A warp tying machine has thread-picking tools at its front. A hand-moved flap covers them from above, and stands upright when the operator needs to see in. 300 a year.

Heights are from the hinge axis with the flap upright; widths are from its left end.
- Hinge pin: 4 mm, 46 mm of width. The fixed leaf's curls, 6.4 mm across, take 5 to 7.8, 13.7 to 19.3, 26.7 to 33.8 and 41.2 to 46.
- A fixed stop, 11 mm round the pin, takes 8 to 13.5. Its flat face, 3.2 mm behind the axis, reaches 16 mm up. The upright flap leans back on it.
- The flap swings 145 degrees forward and down. A yarn sheet lies 59.5 mm below the axis and must not be touched.
- It must cover at least 60 mm from the axis.
- It carries a cord clip on two 2 mm rivets, 20 and 26.5 across and 11.5 up, and a finger tab on two more, at 19.5 across, 63.5 up and 27 across, 63 up.
- Lint, oil, and pushes by hand.

The flap is a light cover that must stay straight and turn on a pin shared with other curls. I make it from 1.2 mm DC01 sheet, laser cut and bent, so hinge and cover are one piece.

Three curls fill free gaps of the leaf, 5, 7 and 7 mm wide, and are reamed to 4.1 for the pin. Their outside radius is 2 + 1.2 = 3.2 mm, so the sheet's back lies in the plane of the stop's face. A notch up to 6 mm clears the top of the stop's round body. The stop is 5.5 mm wide, and in a notch of the same width the flap would rub or jam on its sides. So the notch is 6.5 mm wide, from 7.5 to 14 across, which leaves 0.5 mm on each side.

Both sides are folded forward, up to 14 mm deep, which stiffens the thin sheet. The folds start 8 mm up, above the curls, with small round reliefs at their ends.

The flap is 66.5 mm high. Shut, its lowest corner is 57.3 mm below the axis, which leaves 2.2 mm to the yarn. Four 2.1 mm holes take the rivets.

CAD program (CadQuery, mm):

```python
"""Flap, upright. The hinge axis is the x axis, the left end lies at x = 17, and the front is toward -y."""

from math import cos, radians, sin
import cadquery as cq

CURL = 290
FLAP_X = (17, 63)
FLAP_H = 66.5
FLAP_T = 1.2
FLAP_KNUCKLES = [(17, 22), (36.5, 43.5), (51, 58)]
FLAP_STOP_X = (25, 30.5)
FLAP_STOP_GAP = 0.5  # between the notch and each side of the stop
FLAP_RIVETS = [(37, 11.5), (43.5, 11.5)]
FLAP_STUDS = [(36.5, 63.5), (44, 63)]


def polar(r, angle):
    return r * cos(radians(angle)), r * sin(radians(angle))


def block(x0, x1, y0, y1, z0, z1):
    return cq.Workplane("XY", origin=(x0, y0, z0)).box(x1 - x0, y1 - y0, z1 - z0, centered=False)


def knuckle(span, pin, t, root):
    """A curl round the x axis, with the strip that joins it to the leaf."""
    inner, outer = pin / 2, pin / 2 + t
    return (
        cq.Workplane("YZ", origin=(span[0], 0, 0))
        .moveTo(inner, 0)
        .threePointArc(polar(inner, -CURL / 2), polar(inner, -CURL))
        .lineTo(*polar(outer, -CURL))
        .threePointArc(polar(outer, -CURL / 2), (outer, 0))
        .lineTo(outer, root)
        .lineTo(inner, root)
        .close()
        .extrude(span[1] - span[0])
    )


def make_flap():
    r, (x0, x1), t, root, flange = 2 + FLAP_T, FLAP_X, FLAP_T, 3.6, 8

    # Leaf with its two side flanges
    inside = block(x0 + t, x1 - t, -12, r - t, flange, FLAP_H).edges("|Z and >Y").fillet(t)
    flap = block(x0, x1, -12, r, flange, FLAP_H).edges("|Z and >Y").fillet(2 * t).cut(inside)

    # Wavy front edge of the flanges
    front = (
        cq.Workplane("YZ", origin=(x0, 0, 0))
        .polyline([(-3, flange), (-11.5, 35), (-6, 45), (-10, 61), (-5, FLAP_H), (-14, FLAP_H), (-14, flange)])
        .close()
        .extrude(x1 - x0)
    )
    for y, z, radius in [(-11.5, 35, 6), (-6, 45, 8), (-10, 61, 4)]:
        corner = cq.selectors.NearestToPointSelector(((x0 + x1) / 2, y, z))
        front = front.edges(corner).fillet(radius)
    flap = flap.cut(front)

    # Root of the leaf, with bend reliefs under the flanges
    flap = flap.union(block(x0, x1, 2, r, root, flange))
    reliefs = (
        cq.Workplane("XZ")
        .pushPoints([(x, flange - t / 2) for x in FLAP_X])
        .slot2D(5 * t, t)
        .extrude(-r)
    )
    flap = flap.cut(reliefs)

    for span in FLAP_KNUCKLES:
        flap = flap.union(knuckle(span, 4, t, root))

    # Stop notch, pin bore, rivet and stud holes
    flap = flap.cut(block(FLAP_STOP_X[0] - FLAP_STOP_GAP, FLAP_STOP_X[1] + FLAP_STOP_GAP, 0, 5, 0, 6))
    flap = flap.cut(cq.Workplane("YZ").circle(4.1 / 2).extrude(100))
    holes = cq.Workplane("XZ").pushPoints(FLAP_RIVETS + FLAP_STUDS).circle(2.1 / 2).extrude(20, both=True)
    return flap.cut(holes)


result = make_flap()
```
